A delivery robot's front chassis wall can be seen through a slot in its bumper. This part puts a bright accent there.

Datum: the point midway between two M4 threads in the wall, which lie at x = ±22 mm.
- The part lies flat on the wall. The chassis is 124 mm wide, and the wall ends 32 mm above the datum.
- Two bumper posts of 16 mm diameter stand out from the wall at x = ±32, 24 mm below the datum.
- The bumper's back is 32 mm ahead of the wall. Its slot is 246 x 27 mm, centred 6 mm above the datum.
- It carries no load, but meets rain, grit and frequent washing.
- It must stay bright, with no sharp corners for a cleaning hand.
- 200 a year.

Nothing loads this plate, so looks, weather and the posts decide it. It is laser-cut from 2.5 mm 5052 sheet and clear anodised, which keeps the metal colour in rain without paint that could chip. It needs no bend, because the wall is flat.

About 102.5 mm wide over its rounded corners, it stays more than 10 mm inside the chassis on each side. The lower edge lies 13 mm below the screws. The posts' tops are at 16 mm, so 3 mm stays free. The upper edge rises to 17 mm in the middle, and the plate fills most of the slot's height.

Two 4.5 mm holes take the M4 screws with some play. The outer corners are rounded by 2 to 3 mm for the hand that wipes them. A notch 22 mm wide is open at the bottom, and leaves 8.7 mm of metal beside each hole. The two corners where it meets the lower edge, at x = ±11 mm, are rounded by 2 mm too, because left square they could cut that hand.

The part in CadQuery (millimetres):

```python
"""Nose plate."""

import cadquery as cq

SIDES = (1, -1)  # left, right
TUB_T = 2.5
NOSE_SCREW_X = 22


def both_halves(half):
    return [*half, *((-x, y) for x, y in reversed(half))]


result = (
    cq.Workplane("XY")
    .polyline(both_halves([(11, 9), (11, -13), (40, -13), (52, 4), (45, 13), (22, 13), (19, 17)]))
    .close()
    .extrude(TUB_T)
    .edges("|Z and (not (<X or >X))")
    .fillet(2)  # also the notch's mouth, for a cleaning hand
    .edges("|Z and (<X or >X)")
    .fillet(3)
    .faces(">Z")
    .workplane(origin=(0, 0, 0))
    .pushPoints([(side * NOSE_SCREW_X, 0) for side in SIDES])
    .hole(4.5)
)
```
